Here a bought castor meets the swinging arm that carries it, under an indoor load carrier. Taking the castor's swivel axis as datum, its top plate is 78 mm square and 5 mm thick, with four M8 x 14 screws coming up from below on a 60 mm square. The arm is a steel plate 12.7 mm thick, standing upright and running fore and aft, its inner face 26 mm to one side of the axis. It comes from the front and ends 23 mm behind the axis; its lower edge will be cut to suit this part. The castor pushes up with 1.6 kN in the hardest stop. Both hands of the machine use the same part, 800 a year altogether.

The arm stands beside the castor's axis, so the pad works as a short shelf. At the arm's face the bending is 1,600 x 0.026 = 42 N m; the arm backs the pad from its front edge to 23 mm behind the axis, 68 mm, less a 14 mm notch over one screw. On the remaining 54 x 7.94 mm that makes 73 MPa, comfortable for S355, which also welds well to the arm.

A flat laser-cut plate is enough. It measures 90 mm across, 6 mm more than the castor plate on each side, so there is a ledge for the weld along the arm's outer face. Fore and aft it is 84 mm: flush with the castor at the back, 6 mm longer at the front, where the arm can butt against its edge. Being symmetrical from side to side, it fits either hand. The four holes are tapped M8 through the full thickness, because nuts would have no room under the arm. The screws reach 14 - 5 = 9 mm up, 1.1 mm beyond the pad, and the front one on the arm's side comes out right under the arm. So the arm's lower edge needs a notch there, 14 mm long and 2.5 mm deep, centred 30 mm ahead of the axis; without it the screw jams against the arm before it clamps the castor.

The part in CadQuery (millimetres):

```python
"""Rear pad."""

import cadquery as cq

T8 = 7.94
CASTOR_HOLES = 60
REAR_PAD = (90, 84)
REAR_PAD_AHEAD = 3

result = (
    cq.Workplane("XY", origin=(0, -REAR_PAD_AHEAD, 0))
    .rect(*REAR_PAD)
    .extrude(T8)
    .edges("|Z")
    .fillet(4)
    .faces(">Z")
    .workplane(origin=(0, 0, T8))
    .rarray(CASTOR_HOLES, CASTOR_HOLES, 2, 2)
    .hole(8)
)
```
